Cooling water enters and leaves an electronics case through two of these ports, 800 a year, each joining a hose's R1/8 male stud to a copper tube of 10 mm outside and 8 mm inside diameter. Measured inward from the case wall's outer face, the tube ends at 12 mm, and a 2 mm brass bracket with a 13.2 mm hole stands at 18 to 20 mm to take the spanner's torque; the wall comes on afterwards, with a rubber grommet of 13 mm bore that slides over the port and stands 3 mm out. The stud is tightened to 8 N m, and the joints must stay tight beside live parts with 4 l/min of water at 20 to 30 °C and 6 bar, tested at 10 bar.

A leak here would reach live parts, so the port is one piece that is silver-brazed to both tube and bracket. C360 brass turns and taps cleanly and brazes well to copper. The body is 13 mm across, to fill the grommet and leave 0.1 mm all round for braze in the bracket.

It is 28 mm long. The outer end stands 6 mm out of the wall, 3 mm clear of the grommet, and has a 0.5 mm chamfer to lead the rubber on. Its G1/8 thread is 9 mm deep and the 8.8 mm bore runs on behind it, which gives the tap run-out.

At the inner end a socket of 10.1 mm, 10 mm deep, leaves 0.05 mm round the tube for braze. The tube stops on the shoulder where the bore narrows. The bore is wider than the tube's, so the port does not throttle the flow.

The socket is the weakest section on the torque's way to the bracket: 8000 x 6.5 / 1782 = 29 MPa in shear, low even for brass softened by brazing.

The part in CadQuery (millimetres):

```python
"""Water fitting. Its outer end is at z = 0, 6 mm outside the case wall's outer face, and -z points into the case."""

import cadquery as cq

FITTING_D = 13
FITTING_L = 28
FITTING_CHAMFER = 0.5
PORT_D = 9.73
PORT_DEPTH = 9
PORT_BORE = 8.8
SOCKET_D = 10.1
SOCKET_DEPTH = 10

result = (
    cq.Workplane("XY")
    .circle(FITTING_D / 2)
    .extrude(-FITTING_L)
    .faces(">Z")
    .edges()
    .chamfer(FITTING_CHAMFER)
    .faces(">Z")
    .workplane()
    .cboreHole(PORT_BORE, PORT_D, PORT_DEPTH)  # G1/8
    .faces("<Z")
    .workplane()
    .hole(SOCKET_D, SOCKET_DEPTH)
)
```
